The signal cable of a servo motor plugs in here. The plug needs six 0.8 mm pins in two rows of three at 1.8 mm pitch, ending 5 mm above the motor's pad and 4 mm below it, inside a sheet-metal shield 6.6 x 4.8 mm and 5.6 mm high. It has a spring latch on one long side, 4 mm wide, and must not touch the pins if it is offered the wrong way round.

The pad on the motor is 19 x 16.5 mm, with a 9 mm bore in the middle, a 9 x 1.5 O-ring round it in a recess 13 mm across and 1.15 mm deep, and pilot holes for ST2.2 screws at (−6.5, 5) and (6.5, −5). Dust and water jets must stay out with the plug in (IP65), and the motor may reach 100 °C. Yearly need: 50,000.

Pins and shield have to be held in place and sealed, so I mould glass-filled PBT round them in one shot.

An 18 x 15.4 mm plate, 1 mm thick, presses the O-ring on the pad, and an 8.8 mm spigot, 2 mm long, centres the socket in the bore. The 16 x 13 mm block rises to 5.8 mm with 1 mm walls, 0.8 mm above the pins. Two opposite corners are notched for the screw heads, which keeps the block within the pad.

The front wall is cut down by 3 mm for the latch. Below it a ramped catch, 4 mm wide, stands out 0.55 mm with a square underside for the hook. The plate is open beneath it, so the mould's steel can form that face without a slide.

A rib 1 mm wide stands off-centre on the rear wall up to the rim. It stops a reversed plug 0.8 mm above the pins.

The model, in build123d:

```python
"""Encoder socket."""

import math
from build123d import *

DRAFT = 1
FINE_DRAFT = 0.6
LEAD_IN = 0.3
M2_CLEAR = 2.4
PAD = (19, 16.5, 3)  # across, along, corner radius
PAD_BORE = 9
SOCKET_PLATE = (18, 15.4, 1)
SOCKET_BLOCK = (16, 13, 5.8)
SOCKET_WALL = 1
SOCKET_SCREW_AT = (6.5, 5)
SOCKET_NOTCH_R = 2.3
SOCKET_GATE = (-2.5, 3.1, 3)  # the front wall is cut down for the plug's latch: from x, from the middle, depth
SOCKET_CATCH = (4, 0.55, 1.2, 0.3)  # the latch hooks under it: width, reach, height of its square face, land
SOCKET_KEY = (4.8, 1, 1.2)  # a rib that stops a reversed plug 0.8 above the pins: x, width, depth
SOCKET_SPIGOT = (PAD_BORE - 0.2, 2)
PIN_D, PIN_PITCH, PIN_TOP, PIN_TAIL = 0.8, 1.8, 5, 4
SHIELD = (6.6, 4.8, 5.6)
SHIELD_T, SHIELD_R, SHIELD_SEAM, SHIELD_TAIL_W = 0.25, 0.3, 0.2, 1
PINS_AT = [(i * PIN_PITCH, j * PIN_PITCH / 2) for i in (-1, 0, 1) for j in (-1, 1)]
ON_FLOOR = (Align.CENTER, Align.CENTER, Align.MIN)


def level(z):
    return Plane.XY.offset(z)


SOCKET_SCREWS = [(-side * SOCKET_SCREW_AT[0], side * SOCKET_SCREW_AT[1]) for side in (1, -1)]


def half_section(*points):
    """A face through (diameter, z) points, to be revolved about z."""
    with BuildSketch(Plane.XZ) as section:
        with BuildLine():
            Polyline(*[(d / 2, z) for d, z in points], close=True)
        make_face()
    return section.sketch


def drafted(sketch, plane, amount, taper):
    """The sketch on that plane, extruded up or down and narrowing as it goes."""
    with BuildPart() as prism:
        extrude(sketch, abs(amount), taper=taper)
        if amount < 0:
            mirror(about=Plane.XY, mode=Mode.REPLACE)
    return plane * prism.part


def open_corner(at, radius, size=20):
    """A notch that is rounded about a screw at `at` and opens away from the origin."""
    with BuildSketch() as notch:
        with Locations(tuple(v + math.copysign(size / 2 - radius, v) for v in at)):
            RectangleRounded(size, size, radius)
    return notch.sketch


def sharp_corners(sketch):
    def kinked(vertex):
        a, b = [e.tangent_at(0 if (e @ 0 - Vector(vertex)).length < 1e-4 else 1) for e in sketch.edges() if e.distance_to(vertex) < 1e-4]
        return a.cross(b).length > 0.01
    return [v for v in sketch.face().outer_wire().vertices() if kinked(v)]


def make_signal_contact():
    with BuildPart() as pin:
        with Locations((0, 0, -PIN_TAIL)):
            Cylinder(PIN_D / 2, PIN_TAIL + PIN_TOP, align=ON_FLOOR)
        chamfer(pin.edges().filter_by(GeomType.CIRCLE), 0.1)
    return pin.part


def make_socket_shield():
    across, along, high = SHIELD
    with BuildPart() as shield:
        with BuildSketch():
            RectangleRounded(across, along, SHIELD_R + SHIELD_T)
            RectangleRounded(across - 2 * SHIELD_T, along - 2 * SHIELD_T, SHIELD_R, mode=Mode.SUBTRACT)
            with Locations((-across / 2, 0)):
                Rectangle(1, SHIELD_SEAM, mode=Mode.SUBTRACT)
        extrude(amount=high)
        with BuildSketch():  # solder tail
            with Locations(((across - SHIELD_T) / 2, 0)):
                Rectangle(SHIELD_T, SHIELD_TAIL_W)
        extrude(amount=-PIN_TAIL)
    return shield.part


def socket_outline(inset=0):
    with BuildSketch() as outline:
        Rectangle(SOCKET_BLOCK[0] - 2 * inset, SOCKET_BLOCK[1] - 2 * inset)
        for at in SOCKET_SCREWS:
            add(open_corner(at, SOCKET_NOTCH_R + inset), mode=Mode.SUBTRACT)
        fillet(sharp_corners(outline.sketch), 0.4 if inset else 0.8)
    return outline.sketch


across, along, plate = SOCKET_PLATE
(catch_w, reach, under, land), (key_x, key_w, key_deep) = SOCKET_CATCH, SOCKET_KEY
wall = -SOCKET_BLOCK[1] / 2
shield, pin = make_socket_shield(), make_signal_contact()
with BuildPart() as socket:
    with BuildSketch():
        RectangleRounded(across, along, PAD[2] - 0.5)
    extrude(amount=plate, taper=2 * DRAFT)
    extrude(level(plate) * socket_outline(), SOCKET_BLOCK[2] - plate, taper=FINE_DRAFT)
    add(drafted(socket_outline(SOCKET_WALL), level(SOCKET_BLOCK[2]), plate - SOCKET_BLOCK[2], FINE_DRAFT), mode=Mode.SUBTRACT)
    with Locations((SOCKET_GATE[0], -SOCKET_GATE[1], SOCKET_BLOCK[2])):
        Box(across, along, SOCKET_GATE[2], align=(Align.MIN, Align.MAX, Align.MAX), mode=Mode.SUBTRACT)
    with Locations((0, wall, 0)):  # the plate is open under the catch, for the hook and for the mould's steel
        Box(catch_w + 1, along, plate, align=(Align.CENTER, Align.MAX, Align.MIN), mode=Mode.SUBTRACT)
    with BuildSketch(Plane.YZ):
        Polygon((wall - reach, under), (wall + 0.1, under), (wall + 0.1, SOCKET_BLOCK[2] - SOCKET_GATE[2]), (wall - reach, under + land), align=None)
    extrude(amount=catch_w / 2, both=True)
    with BuildSketch(level(plate)):
        with Locations((key_x, -wall - SOCKET_WALL / 2)):
            RectangleRounded(key_w, key_deep + SOCKET_WALL / 2, 0.3, align=(Align.CENTER, Align.MAX))
    extrude(amount=SOCKET_BLOCK[2] - plate, taper=FINE_DRAFT)
    spigot, deep = SOCKET_SPIGOT
    revolve(half_section((0, 0), (spigot, 0), (spigot, LEAD_IN - deep), (spigot - 2 * LEAD_IN, -deep), (0, -deep)), Axis.Z)
    with Locations(*SOCKET_SCREWS):
        Hole(M2_CLEAR / 2)
    add(shield, mode=Mode.SUBTRACT)
    with Locations(*PINS_AT):
        add(pin, mode=Mode.SUBTRACT)

result = socket.part
```
